Fingers turn this part to drive a micrometer head, 0.5 mm a turn, and read it to 0.01 mm. Taking the zero mark of the fixed 10.4 mm scale sleeve as datum, the scale runs 13 mm outward and a 10.2 mm ring on the stem's tail ends at 22.5 mm, where this part must stop at reading zero; in that position the spindle has a 1:5 cone, 5.2 mm in diameter at 22.5 mm and 4.4 mm at its end, 26.5 mm out, and an M3 screw with an 8.2 mm head pulls this part onto it. The axis lies 7 mm below a table top that nothing may pass and 7.3 mm from the side of a neighbouring block, turning takes about 10 N·mm, surfaces are wiped with isopropanol, and yearly demand is 500.

With 0.5 mm a turn, 50 divisions make each one 0.01 mm. They lie 0.72 mm apart at the reading edge, and every fifth is longer. Without figures the ten long ones would look alike, and the thimble would have no zero and could not be read to 0.01 mm. The figures 0 to 45, in fives and 1.5 mm high, are therefore engraved behind the long lines, rising as the thimble is backed out. A pair is longer than the 2 mm of bevel left behind the lines, so the figures stand on the cylinder next to it, upright when the thimble points to the reader's right.

The part is turned from C360 brass, which knurls and engraves cleanly, then satin chromed for handling and wiping.

- **Reading edge:** bevelled from 12.6 to 11.5 mm. This halves the step down to the scale from 1.1 to 0.55 mm, and so the parallax.
- **Bore:** 10.6 mm, clear of sleeve and ring, and 22.5 mm deep. The hub's inner face therefore meets the stem's tail just as the edge reaches zero.
- **Hub:** 4.5 mm long with a 1:5 taper. Freed from the cone, the thimble can be turned to zero at any angle. The hub stands 0.5 mm past the spindle's end, so the screw always clamps it.
- **Grip:** a diamond knurl 0.2 mm deep, 13.1 mm over its points. That leaves 0.45 mm below the table top and 0.75 mm to the block, and 10 N·mm needs only 10/6.55 = 1.5 N at the rim.

CAD program (build123d, mm):

```python
"""Thimble, drawn at a reading of 6.5 mm: z runs outward along the axis, and the scale's zero mark lies at z = 1."""

from math import atan2, degrees, pi, sin
from build123d import *

EDGE = 0.3
CHAMFER = 0.5
TRAVEL = 6.5
PLAY = 0.03
TAIL_END = 23.5
THIMBLE_D, THIMBLE_AT, THIMBLE_END, THIMBLE_BORE = 12.6, 7.5, 34.5, 10.6
BEVEL_D, BEVEL_L, GRIP_D, GRIP_AT = 11.5, 4.5, 13.1, 22
KNURL_TEETH, KNURL_LEAD, KNURL_DEPTH = 36, 72, 0.2
HUB_AT, HUB_BORE, HUB_TAPER = TAIL_END + TRAVEL, 5.2, 1 / 5  # freed from this cone, the thimble is turned to zero
TICK_DEPTH = 0.12
TICK_L = 1.5
LONG_TICK_L = 2.5
DIVISIONS = 50
FIGURE_H, FIGURE_AT = 1.5, 12.3  # on the cylinder, just behind the bevel


def section(*points):
    """Half section of a turned piece, as (radius, z)."""
    with BuildSketch(Plane.XZ) as half:
        Polygon(*points, align=None)
    return half.sketch


RIGHT, BACK, UP = (1, 0, 0), (0, 1, 0), (0, 0, 1)


def tick_length(i):
    return TICK_L if i % 5 else LONG_TICK_L


def hub_radius(z):
    return (HUB_BORE - HUB_TAPER * (z - HUB_AT)) / 2


def knurl_diamond():
    """What stands between a right-hand and a left-hand pair of grooves."""
    helix = atan2(pi * (GRIP_D - 2 * KNURL_DEPTH), KNURL_LEAD)
    with BuildPart() as diamond:
        for hand, mode in ((1, Mode.ADD), (-1, Mode.INTERSECT)):
            with BuildSketch(Plane.XY.rotated((0, hand * degrees(helix), 0))), Locations((0, GRIP_D / 2)):
                Trapezoid(KNURL_LEAD / KNURL_TEETH * sin(helix) - PLAY, KNURL_DEPTH + PLAY, 50, align=(Align.CENTER, Align.MAX))
            extrude(amount=KNURL_LEAD / KNURL_TEETH, both=True, mode=mode)
    return diamond.part


def thimble_tick(length):
    bevel = Plane((0, BEVEL_D / 2, THIMBLE_AT), x_dir=RIGHT, z_dir=(0, (THIMBLE_D - BEVEL_D) / 2, BEVEL_L))
    with BuildPart() as tick:
        with BuildSketch(bevel):
            RegularPolygon(TICK_DEPTH, 3, rotation=-90)
        extrude(amount=length, both=True)
    return tick.part


def thimble_figure(i):
    """Stands upright when the thimble points to the reader's right."""
    with BuildPart() as figure:
        with BuildSketch(Plane((0, THIMBLE_D / 2 - TICK_DEPTH, FIGURE_AT), x_dir=UP, z_dir=BACK)):
            Text(str(i), FIGURE_H / 0.72, align=(Align.MIN, Align.CENTER))  # a figure's height is 0.72 of the font size
        extrude(amount=2 * TICK_DEPTH)
    return figure.part


r, root, row = THIMBLE_D / 2, GRIP_D / 2 - KNURL_DEPTH, KNURL_LEAD / KNURL_TEETH / 2
rows = range(1, int((THIMBLE_END - CHAMFER - GRIP_AT) / row))
with BuildPart() as thimble:
    revolve(section((THIMBLE_BORE / 2, THIMBLE_AT), (BEVEL_D / 2, THIMBLE_AT), (r, THIMBLE_AT + BEVEL_L), (r, GRIP_AT - EDGE),
                    (root, GRIP_AT - EDGE), (root, THIMBLE_END - EDGE), (root - EDGE, THIMBLE_END),
                    *[(hub_radius(z), z) for z in (THIMBLE_END, HUB_AT)], (THIMBLE_BORE / 2, HUB_AT)))
    add([Rot(0, 0, 360 * i / DIVISIONS) * thimble_tick(tick_length(i)) for i in range(DIVISIONS)], mode=Mode.SUBTRACT)
    # The figures run against the turn that backs the thimble out, so that the reading rises
    add([Rot(0, 0, -360 * i / DIVISIONS) * thimble_figure(i) for i in range(0, DIVISIONS, 5)], mode=Mode.SUBTRACT)
    with Locations(*[Location((0, 0, GRIP_AT + i * row), (0, 0, 180 * i / KNURL_TEETH)) for i in rows]):
        with PolarLocations(0, KNURL_TEETH):
            add(knurl_diamond(), clean=False)

result = thimble.part
```
